Under each front corner post of our quadcopter, something must carry the landing leg and still come off for repair. We build 300 machines, so 600 of these a year, half of them for the mirror-image left corner.

Datum: the post's reference corner, x outward, y aft. The post is a hollow extrusion with three M6 threads in its lower end, at (0, -12), (-15, 48) and (87.8, 73.9). The leg's tube sleeve, 38 mm outside and aluminium, arrives from below at (38.1, 84), 22° off plumb, and is welded on. The tube inside it is closed but for bolt holes farther down. In a hard landing the foot pushes up with 1,250 N, 148 mm to the side of the sleeve's top. Washing water gets into the post and must get out.

The leg's place lies about 22 mm outside the triangle of the three screws, so this piece works in bending: 1,250 N x 148 mm = 185 N m comes in at the sleeve. I make it 8 mm thick, in 6061-T6, which welds to the sleeve and can be heat-treated again afterwards. That treatment is a must: once welded, the whole leg is solution treated, quenched, straightened and aged back to T6, and only then coated. On a line through the sleeve's middle, parallel to the post's slanting face, the plate is 128 mm wide, so 185 N m makes 185,000 / (128 x 8² / 6) = 135 MPa on average, and more beside the weld. As welded, 6061 yields there at about 115 MPa; back in T6, at about 275 MPa.

A flat plate, cut by laser, is enough. Turned over, it fits the other corner, so there is one part to stock. Its outline wraps the post's hollow body and a circle 8 mm wider all round than the sleeve, which leaves room for the weld.

Three 6.6 mm holes take the M6 screws. Over the sleeve the plate is whole. A vent there would open under the post's hollow, so washing water would run down it into the leg and stand there up to the bolt holes, and frost could then burst the tube. The tube needs no such vent, since it breathes through its bolt holes while it is welded. Quench water is tipped out through them too, and the ageing oven dries the rest. A 20 mm hole under the post's hollow drains the washing water. The plate is powder coated with the finished weldment.

The model, in build123d:

```python
"""Front leg plate."""

from collections import namedtuple
from math import cos, radians, sin
from build123d import *

def sind(angle):
    return sin(radians(angle))


def cosd(angle):
    return cos(radians(angle))


Y = Vector(0, 1, 0)
Z = Vector(0, 0, 1)
PITCH = {3: 0.5, 4: 0.7, 5: 0.8, 6: 1, 8: 1.25, 10: 1.5, 12: 1.75}  # ISO metric coarse
CLEAR = {3: 3.4, 4: 4.5, 5: 5.5, 6: 6.6, 8: 9, 10: 10.5}
CORE = {3: 2.5, 4: 3.3, 5: 4.2, 6: 5, 8: 6.8, 10: 8.5, 12: 10.2}
Bore = namedtuple("Bore", "at along d depth kind fine", defaults=["drill", None])  # kind: drill, flat, ream or tap; fine: a thread's pitch, if not coarse
End = namedtuple("End", "rotor_y height sweep reach fold beam_y post_z post_top fork_y face leg_y splay")
FRONT = End(rotor_y=-835, height=680, sweep=-47, reach=900, fold=140.6, beam_y=-204, post_z=590, post_top=720, fork_y=96, face=50, leg_y=-120, splay=20)
REAR = End(rotor_y=830, height=565, sweep=40, reach=820, fold=130, beam_y=298, post_z=523, post_top=690, fork_y=70, face=40, leg_y=305, splay=29)
ROTOR_X = 910
BEAM_X = 210
BEAM_W = 30
FORK_X = 35
FORK_PLAY = 0.1
FORK_PLAIN = 3.4
FORK_TAPPED = 7.4
FORK_GAP = BEAM_W / 2 + FORK_PLAY
FORK_IN, FORK_OUT = FORK_GAP + FORK_PLAIN, FORK_GAP + FORK_TAPPED
POST_BOSS = 12
LEG_LEAN = 10
FOOT_X = 347
FOOT_D = 42
LEG_PLATE = 8  # 6061; the welded leg is brought back to T6 before it is coated
LEG_SLEEVE_D = 38
HINGE_BASE_T = 24


def outline(points, plane=Plane.XY, radius=0):
    """A polygon on a plane, with its corners rounded if a radius is given."""
    with BuildSketch(plane) as sketch:
        Polygon(*points, align=None)
        if radius:
            fillet(sketch.vertices(), radius)
    return sketch.sketch


def toward(at, way):
    """A place whose z points that way."""
    return Plane(Vector(at), z_dir=Vector(way)).location


def core_and_pitch(hole):
    return (hole.d - hole.fine, hole.fine) if hole.fine else (CORE[hole.d], PITCH[hole.d])


def drill(holes):
    """Cuts holes in the piece being built. Threads stand at their major diameter, over a deeper core hole."""
    tools = []
    for hole in holes:
        r, depth = hole.d / 2, hole.depth
        section = [(0, 0), (r, 0), (r, depth)]
        if hole.kind == "tap":
            core, pitch = core_and_pitch(hole)
            r = core / 2
            section += [(r, depth), (r, depth := depth + 3 * pitch)]
        section.append((0, depth + 0.6 * r * (hole.kind in ("drill", "tap"))))
        tools.append(toward(hole.at, hole.along) * Solid.revolve(Face(Wire.make_polygon([(x, 0, z) for x, z in section])), 360, Axis.Z))
    add(tools, mode=Mode.SUBTRACT)


def inward(end):
    """The sign of y from an end of the frame toward the other."""
    return 1 if end is FRONT else -1


def on_post(end, x, y):
    """A point of the right hinge, seen from its post's corner, with y toward the other end of the frame."""
    turn = -abs(end.sweep)
    x0 = ROTOR_X - BEAM_X + (x - end.reach) * cosd(turn)
    y0 = inward(end) * (end.rotor_y - end.beam_y) + (x - end.reach) * sind(turn)
    return x0 - y * sind(turn), y0 + y * cosd(turn)


def post_body(end):
    back = -HINGE_BASE_T
    return [(-FORK_X, -FORK_OUT), (10, -FORK_OUT), on_post(end, back, -end.face), on_post(end, back, 42), on_post(end, back - 18, 42),
            (FORK_IN, end.fork_y), (-FORK_OUT, end.fork_y), (-FORK_OUT, 44), (-FORK_X, 30)]


def post_bosses(end):
    return [(0, -12), (-15, 48), on_post(end, -HINGE_BASE_T - 9, 33)]


def hoop_plane(side):
    """x runs aft, y up the leaning hoop from the middle of its feet."""
    return Plane((side * FOOT_X, 0, FOOT_D / 2), x_dir=Y, z_dir=(cosd(LEG_LEAN), 0, side * sind(LEG_LEAN)))


def leg_top(end):
    """Where a leg's axis meets its plate, in the hoop's plane."""
    return Vector(end.leg_y, (end.post_z - LEG_PLATE - FOOT_D / 2) / cosd(LEG_LEAN))


LEG_WINDOW, LEG_WINDOW_D = (-8, 16), 40


def leg_plate_holes(end):
    return [Bore((x, y, LEG_PLATE), -Z, CLEAR[6], LEG_PLATE + 1) for x, y in post_bosses(end)]


end = FRONT

leg = hoop_plane(1).from_local_coords(leg_top(end))
leg_at = (leg.X - BEAM_X, inward(end) * (leg.Y - end.beam_y))
with BuildSketch() as edge:
    add(outline(post_body(end)))
    with Locations(leg_at):
        Circle(LEG_SLEEVE_D / 2 + 8)
    with Locations(*post_bosses(end)):
        Circle(POST_BOSS / 2 + 2.5)
    make_hull()
with BuildPart() as plate:
    with BuildSketch():
        add(edge.sketch)
        with Locations(LEG_WINDOW):  # for the harness at the rear, and a drain in front
            Circle(LEG_WINDOW_D / 2 if end is REAR else 10, mode=Mode.SUBTRACT)
    extrude(amount=LEG_PLATE)  # whole over the sleeve: the hoop breathes through its bolt holes during welding
    drill(leg_plate_holes(end))

result = plate.part
```
